- What it is for: covering the bolted foot of a robot's mast, and two thin cables that come down beside it.
- Datum: the mast's axis, at the deck's top.
- Inside it: a Ø122 metal socket, 91 mm high, with a Ø158 flange whose top is 6 mm above the deck. The socket stands on the frame, through the deck, which is 15 mm plywood with a 1 mm facing.
- Above it: a Ø124 metal collar sits on the socket, 91 mm up, with a tail 72 mm wide that reaches 96 mm behind the axis. The collar goes on after this piece.
- Cables: two of 4 mm come down out of the collar, 72 mm behind the axis and 17 mm to each side, and enter the socket's side 18 mm above the deck.
- Beside it: another housing, 102 mm from the axis.
- It carries nothing but the odd boot. Rain and hose splash; 40 a year.

The collar above, mainly its tail, can hold this cover down, so it needs no screws. I make it 89.5 mm high, which leaves 1.5 mm under the collar: it is trapped, but stays clear of the mast's clamp. Sintering strays by 0.3 mm, 40 K of sun stretches PA12 some 0.3 mm more than the metal socket (89.5 × 0.00008 × 40), and the plywood may be 0.6 mm over its thickness: 1.2 mm in all, so 0.3 mm is left. A gap of 0.2 mm would be 1 mm short.

The collar does not stop it turning, and the edges of its holes would then pinch the cables. Three 30 mm beads of silicone along the outside of its rim hold it to the deck, with gaps between them for water to seep out. Under the rim they would lift the cover and use up the 0.3 mm.

It is a hollow shell, Ø171 outside. The wall is 3 mm for most of the height, which leaves about 21 mm between it and the socket, enough for the cables to bend inward to their holes. At the deck it narrows to Ø165, with a Ø160 bore that passes the flange with 1 mm all round. The neighbouring housing stays more than 16 mm away.

The top closes inward to Ø122.8, a loose fit on the socket, and has two 10 mm holes where the cables come through.

Turned from metal, most of the block would end as chips. Sintered PA12 gives the shell, its inward top and the holes in one go, stands a boot, and is painted for the weather.

The part in build123d (millimetres):

```python
"""Mast foot. The origin is on the mast's axis, 340 below the deck's top; x points behind."""

import math
from build123d import *

DECK_TOP = 340
FOOT_D, FOOT_TOP, SOCKET_D = 171, 431, 122
ROD_AT = [(72, -17), (72, 17)]
DOWN = Vector(0, 0, -1)
SIDE = Plane(origin=(0, 0, 0), x_dir=(1, 0, 0), z_dir=(0, -1, 0))  # sketch in x and z, extruded toward -y
CUT = Mode.SUBTRACT


def outline(points, r=0):
    """A face through corners (x, y), each rounded by r or by its own third number."""
    corners, runs = [Vector(p[0], p[1]) for p in points], []
    for k, p in enumerate(corners):
        radius = points[k][2] if len(points[k]) > 2 else r
        a, b = (corners[k - 1] - p).normalized(), (corners[(k + 1) % len(corners)] - p).normalized()
        half = math.radians(a.get_angle(b)) / 2
        runs.append((p + a * (radius / math.tan(half)), p + (a + b).normalized() * (radius / math.sin(half) - radius), p + b * (radius / math.tan(half))) if radius else (p,))
    edges = []
    for run, following in zip(runs, runs[1:] + runs[:1]):
        edges += [Edge.make_three_point_arc(*run)] if len(run) > 1 else []
        edges += [Edge.make_line(run[-1], following[0])] if (run[-1] - following[0]).length > 1e-5 else []
    return Face(Wire(edges))


def turned(profile, mode=Mode.ADD, r=0):
    """Revolves a half section (radius, z) about z."""
    return revolve(SIDE * outline(profile, r), Axis.Z, mode=mode)


def pegs(points, way, d, length, mode=Mode.ADD):
    add([Solid.make_cylinder(d / 2, length, Plane(origin=Vector(p), z_dir=way)) for p in points], mode=mode)


def holes(points, way, d, depth):
    """Holes that start at points and run along way."""
    pegs(points, way, d, depth, CUT)


def at_z(points, z):
    return [(p[0], p[1], z) for p in points]


r, top = FOOT_D / 2, FOOT_TOP - 1.5  # sintering, heat and thick plywood can take 1.2 of the gap under the collar
with BuildPart() as part:
    turned([(80, DECK_TOP), (82.5, DECK_TOP), (82.5, 355), (r, 358), (r, top, 3), (SOCKET_D / 2 + 0.4, top), (SOCKET_D / 2 + 0.4, top - 3), (r - 3, top - 3), (r - 3, 360), (80, 357)])
    holes(at_z(ROD_AT, top), DOWN, 10, 3)

result = part.part
```
